A handheld cell counter has a thumb plunger that moves 10 mm, works a switch and springs back. This is the rod that joins its parts. Yearly need: 3,000.

Positions are from the rod's thumb end, at rest.
- A thumb cap, moulded in ABS, is pressed on the first 8 mm, in a bore of 4.98 mm. It must not turn on the rod or come off.
- A fixed collar guides the rod from 26 to 38 mm, in a bore of 5.3 mm or more.
- A bought DIN 6799 clip, 0.7 mm thick and for a 4 mm groove, rests against the collar's lower face and ends the return.
- A cam sits directly below the clip. Its bore is D-shaped, with the flat 1.8 mm from the axis. It must not turn on the rod.
- A fixed well, 5.2 mm at its narrowest, starts at 62 mm. Its floor at 74 mm must end the stroke.
- The thumb may push with 80 N, nearly all of which goes to that floor.
- The rod is partly exposed and gets wiped with 70% ethanol.

Ground bar of 5 mm suits both guides as it comes, so only the ends and the clip groove are turned. Stainless 303 cuts freely and does not rust under the wet cloth.

The rod is 64 mm long. That leaves 10 mm to the well's floor, which is the stroke, and keeps its end 2 mm inside the well at rest, so the collar and the well both guide it at all times. Chamfers of 0.5 mm lead it into the cap and the well.

A smooth thumb end would not hold the cap reliably: 5 mm in a 4.98 mm bore grips by only 0.02 mm, and a moulded bore can vary by 0.05 mm either way, so some caps would be loose. A straight knurl is therefore rolled from 1 to 7 mm, raised to 5.15 to 5.2 mm across. It grips by 0.12 mm in the widest bore (5.15 - 5.03) and 0.27 mm in the narrowest (5.2 - 4.93), and still passes through the collar's 5.3 mm bore. Ethanol can crack stretched ABS, so caps with the narrowest bore are to be wiped and checked for cracks.

The groove is 38 mm from the thumb end, where the clip meets the collar. From the groove to the far end a flat is milled 0.7 mm deep. The cam slides on from that end up to the clip and cannot turn. The flat stops at the groove, so the collar always guides a full round.

Under a straight push the weakest section is the groove's 4 mm root, slightly cut by the flat: 80 N / 12.3 mm² = 6.5 MPa, which is very low for this steel. An off-centre push also bends the rod, and that is to be tested.

CAD program (CadQuery, mm):

```python
"""Plunger rod."""

import cadquery as cq

ROD_D = 5
ROD_TOP = 50
ROD_END = 114
ROD_FLAT = 1.8
GUIDE_END = 88
CLIP_T, CLIP_GROOVE = 0.7, 4  # DIN 6799
KNURL_START, KNURL_END = 1, 7
KNURL_D = 5.2  # across the ridges, at most; 5.15 at least
RIDGES, RIDGE = 32, 0.4  # count, width across corners of the square bar that forms each

groove, end = GUIDE_END - ROD_TOP, ROD_END - ROD_TOP

# (x, diameter) corners
profile = [
    (0, 0),
    (0, ROD_D - 1),
    (0.5, ROD_D),
    (groove, ROD_D),
    (groove, CLIP_GROOVE),
    (groove + CLIP_T + 0.05, CLIP_GROOVE),
    (groove + CLIP_T + 0.05, ROD_D),
    (end - 0.5, ROD_D),
    (end, ROD_D - 1),
    (end, 0),
]
rod = (
    cq.Workplane("XY")
    .polyline([(x, d / 2) for x, d in profile])
    .close()
    .revolve(360, (0, 0, 0), (1, 0, 0))
)

flat_start = groove + CLIP_T / 2
flat = (
    cq.Workplane("XY")
    .box(end - flat_start, 2 * ROD_D, ROD_D - ROD_FLAT, centered=(False, True, False))
    .translate((flat_start, 0, ROD_FLAT))
)

# straight knurl that holds the cap
knurl = (
    cq.Workplane("YZ", origin=(KNURL_START, 0, 0))
    .polarArray((KNURL_D - RIDGE) / 2, 0, 360, RIDGES)
    .polygon(4, RIDGE)
    .extrude(KNURL_END - KNURL_START)
)

result = rod.union(knurl).cut(flat)
```
